On each side of a carrier two tall posts guide lifting slides, and the slides bind if the posts lean toward or away from each other. We need the tie that joins each pair near the top.

Measured from the front post's rear face, the rear post's front face is 556.8 mm away. Both faces are steel, 76.2 mm wide and 4.76 mm thick, flat over the middle 57 mm, and the tie sits on their centre line, 1600 mm above ground. Keep within the 76.2 mm width, because the load passes on one side and cables on the other. Caps on the posts reach down to 1652 mm. Braking with a full load sends up to 1 kN lengthwise through the tie. It stands in the rain all year. Two are needed.

Strength hardly matters here: 1 kN on about 600 mm² of section is under 2 MPa. What counts is a stiff joint that holds the posts square, and a cut length that sets their distance.

I use S355 box section, 50.8 × 50.8 × 3.18 mm, sawn square to 556.8 mm. On the post's 57 mm of flat it leaves 3 mm each side, enough for a small fillet weld all round. Its top comes to 1625 mm, 27 mm under the caps.

Both ends are welded against closed post walls, so the tube would be sealed. A 5 mm hole in the middle of the underside lets hot air out during welding and drains any water later. The rail is painted together with the frame.

The part in CadQuery (millimetres):

```python
"""Top rail."""

import cadquery as cq

LIGHT_WALL = 3.18
RAIL = 50.8
POST_W = 203.2
POST_PITCH = 760
POST_GAP = POST_PITCH - POST_W


def vent(length, h, wall):
    """A 5 mm hole in the underside that vents and drains a section which is welded shut."""
    return cq.Workplane("XY", origin=(length / 2, 0, -h / 2)).circle(5 / 2).extrude(wall + 1)


def box_section(w, h, wall, length):
    """A sawn length of box section."""
    outside = cq.Workplane("YZ").rect(w, h).extrude(length).edges("|X").fillet(2 * wall)
    inside = cq.Workplane("YZ").rect(w - 2 * wall, h - 2 * wall).extrude(length).edges("|X").fillet(wall)
    return outside.cut(inside)


tube = box_section(RAIL, RAIL, LIGHT_WALL, POST_GAP)

result = tube.cut(vent(POST_GAP, RAIL, LIGHT_WALL))
```
